To take the play out of a slide's roller guide, one roller must move at least 0.8 mm toward or away from its shaft. The roller hangs under an 18 mm carriage plate on an M6 stud that comes up from below.

This part holds the stud's thread. It sits in a 20 mm bore, 15 mm deep from the plate's top, on a 3 mm floor with a central 8.5 mm hole. A fitter adjusts it from above through that bore, then locks the stud with a key in the stud's tip, which ends 11 mm above the floor. The tool and the part must stay inside the bore's outline, and nothing may stand above the plate. The roller carries about 75 N of payload. One is needed in each slide, 400 a year, for indoor use.

An eccentric thread turns a spanner's rotation into a small sideways shift. With 1 mm of eccentricity the roller moves 1 mm either way. The M6 stud has 1.25 mm of room on each side in the 8.5 mm hole, so it never touches.

The round body measures 19.94 mm and is 7 mm high, so it turns in the bore without adding noticeable play. Above it stands a 12 mm hexagon, 4 mm high, which leaves room for a box spanner inside the 20 mm bore. The spanner is hollow, so the locking key can pass through while the bush is held still.

The thread runs through all 11 mm, and the top stays 4 mm below the plate's top. The thinnest wall between thread and hexagon is 2.1 mm.

The bush is turned from free-cutting steel. Hexagon and off-centre thread are made in one set-up, and nickel plating protects it.

CAD program (CadQuery, mm):

```python
"""Eccentric bush. Turned with a box spanner, it moves the middle roller 1 mm either way; the roller's stud clamps it to the plate."""

import math

import cadquery as cq

BUSH_BORE = 20
BUSH_D, BUSH_T, ECCENTRICITY = BUSH_BORE - 0.06, 7, 1  # eccentric bush
BUSH_HEX, BUSH_HEX_H = 12, 4  # for a 12 mm box spanner, which has room in the bore
EDGE = 0.4  # broken edges and lead-ins

hex_radius = BUSH_HEX / 2 / math.cos(math.radians(30))
hex_corners = [
    (hex_radius * math.cos(math.radians(a)), hex_radius * math.sin(math.radians(a)))
    for a in range(30, 390, 60)
]

bush = (
    cq.Workplane("XY")
    .circle(BUSH_D / 2)
    .extrude(BUSH_T)
    .edges("%CIRCLE")
    .chamfer(EDGE)
    .faces(">Z")
    .workplane(origin=(0, 0, 0))
    .polyline(hex_corners)
    .close()
    .extrude(BUSH_HEX_H)
    .faces(">Z")
    .workplane(origin=(0, ECCENTRICITY, 0))
    .cskHole(2 * 3, 2 * (3 + EDGE), 90)
)

result = bush
```
